- Main member of a drone's arm, between its folding joint and its motor mount. Datum: the inner end.
- The two end seats are 531 mm apart. The clamps have 30.1 mm bores and grip from 0 to 46 mm and from 479 to 531 mm.
- A level M3 bolt crosses the tube at 10 mm and at 498 mm. Each has a sleeve, 27.5 mm long and 5 mm across, that lies inside the tube.
- Two 4.2 mm power leads and a thinner one run through it. On some arms an antenna lead joins them, leaves downwards at 508 mm and needs 6 mm.
- The rotor lifts with up to 110 N at 581 mm.
- In flight the arm rises outward at 5°. Folded, it hangs almost straight down, with its outer end lowest.
- Two people carry the aircraft, so every gram counts.
- 720 a year, used outdoors.

The clamps fix the outside at 30 mm, so the wall and the material are what I can choose. The bolt sleeves' square ends need a bore of √(27.5² + 5²) = 27.95 mm, which rules out a wall much above 1 mm. I take 1 mm, in 7075-T6.

The worst section is at the inner clamp's mouth, 535 mm from the rotor: 110 × 535 / 639 = 92 MPa, far below yield. The outer end rises about 7 mm at full thrust. The tube weighs about 136 g.

It is sawn to 531 mm and drilled in a jig, so that both 3.2 mm cross holes line up with the clamps. They run level, on the neutral axis of the lifting load, where they cost least strength. The 6 mm hole goes through the lower wall only. Every tube gets it: where no antenna lead uses it, it lets out some of the water as the arm is folded down. The rest runs past it to the tube's open outer end, 23 mm further down, and into the motor mount, where the speed controller sits. The mount therefore needs a drain hole of its own, at the end that is lowest when folded. With the arm out, the hole is at the high end, and water stays at the inner end until the arm is folded. After drilling, the tube is anodised, because bare 7075 corrodes outdoors.

The model, in CadQuery:

```python
"""Arm tube. z runs outward from its inner end, and x points down."""

import cadquery as cq

CROSS_D = 3.2  # holes of the M3 cross bolts
SOCKET_SEAT = 14
SOCKET_CROSS = 24
ARM_L, TUBE_D, TUBE_WALL = 595, 30, 1
TUBE_END, MOUNT_CROSS, COAX_AT, COAX_D = -50, -83, -73, 6
TUBE_L = ARM_L + TUBE_END - SOCKET_SEAT


def tube(d, length, cross=(), wall=TUBE_WALL):
    """A sawn tube along z, with cross holes."""
    piece = cq.Workplane("XY").circle(d / 2).circle(d / 2 - wall).extrude(length)
    holes = (
        cq.Workplane("XZ")
        .pushPoints([(0, z) for z in cross])
        .circle(CROSS_D / 2)
        .extrude(d, both=True)
    )
    return piece.cut(holes)


TUBE_CROSS = (SOCKET_CROSS - SOCKET_SEAT, TUBE_L + MOUNT_CROSS - TUBE_END)
TUBE_COAX = TUBE_L + COAX_AT - TUBE_END

coax = cq.Workplane("YZ").center(0, TUBE_COAX).circle(COAX_D / 2).extrude(TUBE_D)
arm = tube(TUBE_D, TUBE_L, TUBE_CROSS).cut(coax)  # antenna lead or drain

result = arm
```
